Two metal contacts in the floor of a sealed plastic cup tell a pool cleaner's controller whether it is in water. Each passes a 4.2 mm hole in a 3.5 mm floor, whose wet side has a recess 7.7 mm wide and 1.15 mm deep for an O-ring of 4 x 1.5 mm; inside follow a 0.5 mm solder tag and an M4 locknut 5 mm high. Outside, 4 mm are free below the floor, the joint must hold at 2 m depth in chlorinated water, and 100,000 contacts are needed a year.

The contact, its seal and its fastening can be one M4 stud. Stainless steel 316 stands up to the chlorides, and a headed blank wastes almost no metal.

The head is 10 mm across, so it covers the 7.7 mm recess and bears on the floor round it. That fixes the O-ring's squeeze at (1.5 - 1.15) / 1.5 = 23 per cent, however hard the nut is turned. At 2.2 mm high, the head stays within the 4 mm outside.

The first 2.5 mm under the head are plain, because the crests of a thread would bite into the O-ring, which bulges against the stud as the head squeezes it. Floor, tag and nut add up to 9 mm, and the stud is 11 mm long, so 2 mm stand out of the locknut. A slot 1 mm wide in the head holds the stud still while the nut is tightened.

The model, in CadQuery:

```python
"""Water probe, drawn head up; in the cup its head points down. z = 0 is the head's underside, which bears on the wet side of the floor."""

import cadquery as cq

PROBE_D = 4
PROBE_L = 11
PROBE_HEAD = (10, 2.2)
PROBE_SLOT = 1

r, (head_d, head_h) = PROBE_D / 2, PROBE_HEAD
probe = (
    cq.Workplane("XZ")
    .polyline([
        (0, -PROBE_L),
        (r - 0.4, -PROBE_L),
        (r, 0.4 - PROBE_L),
        (r, 0),
        (head_d / 2, 0),
        (head_d / 2, head_h - 0.6),
        (head_d / 2 - 0.6, head_h),
        (0, head_h),
    ])
    .close()
    .revolve(360, (0, 0, 0), (0, 1, 0))
    .cut(cq.Workplane("XY", origin=(0, 0, head_h)).box(2 * head_d, PROBE_SLOT, 2 * PROBE_SLOT))
)

result = probe
```
